- Holds potting resin round the rear terminals of a crawler's tether connector until it sets, and stays on for good.
- Datum: the inner face of the aluminium rear panel, and the connector's middle.
- The connector's body, 25 × 35 mm, comes through a 26 × 36 mm window with 3 mm corners. Its terminals end 9 mm behind the panel's inner face. The connector's flange, 44 × 84 mm, is screwed to the panel's outer face and closes the gap round the body.
- The resin must cover the terminals by 10 mm.
- Three leads go straight back. Their jackets reach up to 12 mm sideways and 17 mm upward from the middle.
- A controller box stands 20 mm behind the panel. Its top is 15 mm below the connector's middle, so the leads pass over it.
- The resin is poured with the panel lying flat, terminals up.
- Wet space; no load but the leads' own weight.
- 10 a year.

Terminals at 9 mm and 10 mm of cover ask for 19 mm of depth, which leaves 1 mm to the controller box. The panel and the connector form the floor, so the part is only a wall, open at both ends.

Inside it measures 28 × 38 mm. That leaves 2 mm of resin outside the outermost jackets, and shows 1 mm of bare panel round the window for the resin to grip. The corners keep the window's 3 mm radius.

The wall is 1.5 mm thick. It has to stand up and hold about 12 ml of liquid; after that the resin carries itself. Its end face gives nearly 200 mm² for bonding to the panel, so the panel needs no extra holes.

PA12, printed from powder, needs no tool for ten pieces a year, and its slightly rough surface suits adhesive and resin.

The part in OpenSCAD (millimetres):

```openscad
// Back shell. Bonded to the panel's inner face, at z = 0

$fn = 96;

plug_window_r = 3;

// a cup round the plug's terminals, poured full of resin
back_shell = [28, 38];
back_shell_wall = 1.5;
back_shell_deep = 19;

eps = 0.01;

module rounded_rectangle(size, r) {
    offset(r = r)
        square([size[0] - 2 * r, size[1] - 2 * r], center = true);
}

translate([0, 0, -back_shell_deep])
    difference() {
        linear_extrude(height = back_shell_deep)
            rounded_rectangle(
                [back_shell[0] + 2 * back_shell_wall, back_shell[1] + 2 * back_shell_wall],
                plug_window_r + back_shell_wall
            );
        translate([0, 0, -eps])
            linear_extrude(height = back_shell_deep + 2 * eps)
                rounded_rectangle(back_shell, plug_window_r);
    }
```
